In the base of a soldering robot, six thin signal leads run from a control board to the motor drivers. On the way they cross the drivers' power wires, which could disturb them. We need a support that carries the leads over those wires.

It stands on the floor in a gap 13.5 mm wide, between a wiring duct 40 mm high and the feet of the drivers. The floor has two M4 threads, 296 mm apart along the gap and 6.5 mm from the duct. The drivers' signal sockets are 72 mm above the floor, and the deck is 109 mm above it.

Each lead is 3.6 mm thick and held by a cable tie. They cross at different angles, from 55 mm left to 114 mm right of the support's middle. Their weight is the only load. The place is dry and ventilated. Quantity: 300 a year.

A low bridge does this job: a strip of galvanised sheet, 1.52 mm thick, laser cut and bent four times. With so little load there is no need for a heavier section, and the zinc is finish enough inside the base.

The strip is 10 mm wide, which leaves 3.5 mm of the gap free. Its top is 68 mm above the floor. A lead lying on it has its centre at 68 + 1.8 = 69.8 mm, almost level with the sockets at 72 mm. Under the strip, 26 mm remain above the duct for the power wires.

The legs stand 274 mm apart over their outsides, and the feet turn outward, so a screwdriver reaches both screws from straight above. The top has no holes or notches. A tie simply goes round the strip, and each lead can cross where and at what angle it likes.

CAD program (FreeCAD, mm):

```python
"""Lacing bar. Carries the step leads over the power wires"""

import FreeCAD as App
import Part
from FreeCAD import Vector

SHEET = 1.52
CLEARANCE = {2: 2.4, 3: 3.4, 4: 4.5, 5: 5.5, 6: 6.6, 8: 9}
LACING_L = 274
LACING_W = 10
LACING_H = 68
LACING_FOOT = 18

LACING_SCREWS = [Vector(side * (LACING_L / 2 + LACING_FOOT - 7), 0, SHEET) for side in (-1, 1)]


def drill(shape, places, d, depth):
    """Holes down from each place."""
    return shape.cut([Part.makeCylinder(d / 2, depth, p - Vector(0, 0, depth)) for p in places])


def clear(shape, places, thread, depth):
    return drill(shape, places, CLEARANCE[thread], depth)


def round_off(shape, points, radius):
    """Rounds the bends' edges that run across the bar at these points."""
    middles = [Vector(x, 0, z) for x, z in points]
    edges = [e for e in shape.Edges if any(e.CenterOfMass.distanceToPoint(m) < 0.001 for m in middles)]
    return shape.makeFillet(radius, edges)


half, toe = LACING_L / 2, LACING_L / 2 + LACING_FOOT
upper = [(toe, SHEET), (half, SHEET), (half, LACING_H), (-half, LACING_H), (-half, SHEET), (-toe, SHEET)]
# The open line that runs parallel to upper, on its left
inner, under = half - SHEET, LACING_H - SHEET
lower = [(toe, 0), (inner, 0), (inner, under), (-inner, under), (-inner, 0), (-toe, 0)]

outline = [Vector(x, -LACING_W / 2, z) for x, z in upper + lower[::-1]]
section = Part.Face(Part.makePolygon(outline + outline[:1]))
part = section.extrude(Vector(0, LACING_W, 0))
part = round_off(part, lower[2:4] + upper[1::3], SHEET)
part = round_off(part, upper[2:4] + lower[1::3], 2 * SHEET)
part = clear(part, LACING_SCREWS, 4, SHEET)

result = part
Part.show(result)
```
